This is the tail of a palm-sized furry toy mouse. Children will pull it, bend it and tread on it, and the toy standard asks that it hold 90 N straight back. It should show about 30 mm behind the fur.

Datum: centre of an upright post on the chassis floor, at the floor's top. The post is 5 mm long fore and aft, 3 wide, with round ends, and 3.8 high. Behind it:
- a wall from 4.9 to 6.0 mm, with a slot 2.7 wide;
- cheeks, also 2.7 apart, to 8.7;
- a notch in shell and fur, 2.7 wide, its roof 2.65 above the datum. The fur ends at about 13.5.

There is room for 4 mm to each side, but 3.3 to the left beyond 3.2 forward, and 8 ahead. A motor hangs 4.2 above the floor. A cover closes the slot. It mustn't drag on the ground, 3.8 below. We need 200,000 a year.

The tail has to give when it is bent and still hold 90 N, so I mould it in TPU of 50 MPa, filled from the root toward the tip.

The root is a flat eye that drops over the post. It is 7.6 mm wide, which fits the 8 mm room, with a rounded front that passes the narrow place on the left. It is 3.2 high, which stays 1.0 under the motor. Each leg beside the post is 2.25 wide, so the pull gives 90 / (2 x 2.25 x 3.2) = 6 MPa. No glue or screw is needed.

From there a round tail leaves through the slot, 2.5 mm thick in 2.7. The root sees 18 MPa. It tapers to 1.6 at the tip, where the same pull gives 45 MPa. That is the weakest place, with a tenth in hand, and I wouldn't go thinner.

The tail dips behind the body, stays about 2 mm off the ground, and curls up to a round end.

CAD program (build123d, mm):

```python
"""Tail. Its root is an eye, which drops over a post of the chassis and lies square against the slotted wall behind it.

The tail runs toward -x, and z = 0 is the ground. The datum, the post's centre at the floor's top, lies at (-21.9, 0, 3.8).
"""

from build123d import *

WALL = 1  # thickness of the chassis floor
TAIL = [(-31.1, 5.1, 2.5), (-35.5, 5.0, 2.5), (-44, 3.8, 2.4), (-50.5, 3.3, 2.2), (-56, 3.4, 2.0), (-60.5, 4.1, 1.8), (-63.8, 5.2, 1.6)]  # x, z, diameter
TAIL_EYE = (-26.7, 7.6, 9.6, 3.2)  # rear face, width, length and height of the root's eye: 6 MPa in its legs under the pull of 90 N
TAIL_POST = (3, 5, 3.8)  # width, length and height of the chassis' post in that eye
TAIL_POST_X = TAIL_EYE[0] + TAIL_EYE[2] / 2
FLOOR_Z = 2.8  # underside of the chassis
FLOOR_TOP = FLOOR_Z + WALL
BOTTOM = (Align.CENTER, Align.CENTER, Align.MIN)


def box_of(x0, x1, y0, y1, radius=0):
    """A rectangle between the given edges."""
    with BuildSketch() as outline:
        with Locations(((x0 + x1) / 2, (y0 + y1) / 2)):
            Rectangle(abs(x1 - x0), abs(y1 - y0))
        if radius:
            fillet(outline.vertices(), radius)
    return outline.sketch


def blend(rows, t):
    """A smooth curve along the rows, t from 0 at the first to 1 at the last; it runs on straight at both ends."""
    last = len(rows) - 1

    def row(k):
        if 0 <= k <= last:
            return rows[k]
        end, near, steps = (rows[0], rows[1], -k) if k < 0 else (rows[last], rows[last - 1], k - last)
        return [e + (e - n) * steps for e, n in zip(end, near)]

    k, f = divmod(t * last, 1)
    weights = [(1 - f) ** 3, 3 * f**3 - 6 * f * f + 4, -3 * f**3 + 3 * f * f + 3 * f + 1, f**3]
    return [sum(w * v for w, v in zip(weights, column)) / 6 for column in zip(*(row(int(k) + j) for j in (-1, 0, 1, 2)))]


def curve(values, t):
    return blend([(v,) for v in values], t)[0]


TAIL_X, TAIL_Z, TAIL_D = TAIL[0]
TAIL_PATH = Edge.make_spline([(x, 0, z) for x, z, _ in TAIL], tangents=[(-1, 0, 0), (-0.93, 0, 0.37)])

diameters, steps = [d for *_, d in TAIL], 12
rear, wide, long, high = TAIL_EYE
with BuildPart() as tail:
    for k in range(steps + 1):
        with BuildSketch(Plane(TAIL_PATH @ (k / steps), x_dir=(0, 1, 0), z_dir=TAIL_PATH % (k / steps))):
            Circle(curve(diameters, k / steps) / 2)
    loft()
    with Locations(Plane(TAIL_PATH @ 1, x_dir=(0, 1, 0), z_dir=TAIL_PATH % 1)):
        Sphere(TAIL[-1][2] / 2, arc_size1=0, align=BOTTOM)
    extrude(tail.faces().sort_by(Axis.X)[-1], rear - TAIL_X, dir=(1, 0, 0))
    with BuildSketch(Plane.XY.offset(FLOOR_TOP)) as eye:
        add(box_of(rear, rear + long, -wide / 2, wide / 2))
        fillet(eye.vertices().group_by(Axis.X)[0], 0.8)
        fillet(eye.vertices().group_by(Axis.X)[-1], wide / 2 - 0.2)
        with Locations((TAIL_POST_X, 0)):
            SlotOverall(TAIL_POST[1] + 0.1, TAIL_POST[0] + 0.1, mode=Mode.SUBTRACT)
    extrude(amount=high)

result = tail.part
```
